This part hangs one gearmotor under the deck of a small balancing robot. Measured from the output axis, the deck's underside is 21.5 mm up; the deck is 28 mm wide and has 3.6 mm holes 17 mm apart across it, at 11.5 and 26 mm inward from this part's outer face, for M3 screws with their nuts on top. The gearbox, 25 mm across, bears on the inner face with two M3 threads 17 mm apart on a level line through the axis, and a boss and a shaft clip, both 7 mm across, pass through; a coupler 11.5 mm across turns 1 mm outside the outer face, the wheel puts 25 N upwards 22.5 mm outside that face, and 6,000 are needed a year.

An angle does the job: a flange under the deck and a leg across the gearbox's face. It is laser cut from 3 mm 5052-H32 and bent to a 3 mm inside radius. The screw holes are drilled after bending, in a jig, so the bend's error does not shift the axis.

The coupler overlaps the gearbox screws, so their heads are sunk flush in the outer face. The deck screws are sunk in the flange's underside, where 6 mm remains above the gearbox. They must go in before the motor.

An 8 mm hole passes the boss and clip. The leg ends in a half round of 14 mm radius about the axis. The flange is 33 mm long, 7 mm past the inner screws. At the outer screws, counting only the 12.8 mm clear of the countersinks, 25 × 34 / (12.8 × 3² / 6) = 44 MPa.

CAD program (FreeCAD, mm):

```python
"""Bracket. Its origin is the top of the flange, in the plane of the leg's outer face."""

import FreeCAD as App
import Part
from FreeCAD import Vector
from math import cos, radians, sin

SHEET = 3
PLATE_L, PLATE_W, PLATE_CORNER = 150, 28, 2
DROP = 21.5  # plate's underside to the axle
BOLT_X = 8.5
BOLT_YS = (49, 63.5)
M3_CLEAR = 3.4
M3_SINK = 6.8
BOLT_SINK = 7.6
FLANGE_L = 33
BEND_R = 3  # the least that the sheet bears
BOSS_HOLE = 8  # passes the gearbox's boss and its turning clip
FACE_PITCH = 17


def polar(r, angle):
    return r * cos(radians(angle)), r * sin(radians(angle))


def pair(r, angle):
    return [polar(r, angle), polar(r, angle + 180)]


FACE_HOLES = pair(FACE_PITCH / 2, 0)
BRACKET_BOLTS = [(x, y) for y in BOLT_YS for x in (-BOLT_X, BOLT_X)]


def side(y, z):
    return Vector(-PLATE_W / 2, y, z)


def countersink_hole(d, sink_d, point, direction):
    """A 90 degree countersunk hole through the sheet, from its wide end."""
    hole = Part.makeCylinder(d / 2, SHEET, point, direction)
    sink = Part.makeCone(sink_d / 2, d / 2, (sink_d - d) / 2, point, direction)
    return hole.fuse(sink)


foot = -DROP - PLATE_W / 2

# flange, bend and the leg down to the axle
bend = -SHEET - BEND_R
inner_y, inner_z = polar(BEND_R, 45)
outer_y, outer_z = polar(BEND_R + SHEET, 45)
angle = Part.Wire([
    Part.makePolygon([side(bend, 0), side(-FLANGE_L, 0), side(-FLANGE_L, -SHEET), side(bend, -SHEET)]).Edges[i]
    for i in range(3)
] + [
    Part.Arc(side(bend, -SHEET), side(bend + inner_y, bend + inner_z), side(-SHEET, bend)).toShape(),
    Part.LineSegment(side(-SHEET, bend), side(-SHEET, -DROP)).toShape(),
    Part.LineSegment(side(-SHEET, -DROP), side(0, -DROP)).toShape(),
    Part.LineSegment(side(0, -DROP), side(0, bend)).toShape(),
    Part.Arc(side(0, bend), side(bend + outer_y, bend + outer_z), side(bend, 0)).toShape(),
])
bracket = Part.Face(angle).extrude(Vector(PLATE_W, 0, 0))

# round end of the leg
left = Vector(-PLATE_W / 2, 0, -DROP)
right = Vector(PLATE_W / 2, 0, -DROP)
end = Part.Wire([
    Part.Arc(left, Vector(0, 0, foot), right).toShape(),
    Part.LineSegment(right, left).toShape(),
])
bracket = bracket.fuse(Part.Face(end).extrude(Vector(0, -SHEET, 0))).removeSplitter()

corners = [
    e for e in bracket.Edges
    if e.CenterOfMass.y < -FLANGE_L + 0.01 and e.Length < SHEET + 0.01
]
bracket = bracket.makeFillet(PLATE_CORNER / 2, corners)

for x, y in BRACKET_BOLTS:
    bracket = bracket.cut(
        countersink_hole(M3_CLEAR, BOLT_SINK, Vector(x, y - PLATE_L / 2, -SHEET), Vector(0, 0, 1))
    )

bracket = bracket.cut(Part.makeCylinder(BOSS_HOLE / 2, SHEET, Vector(0, 0, -DROP), Vector(0, -1, 0)))
for x, z in FACE_HOLES:
    bracket = bracket.cut(
        countersink_hole(M3_CLEAR, M3_SINK, Vector(x, 0, z - DROP), Vector(0, -1, 0))
    )

result = bracket
Part.show(result)
```
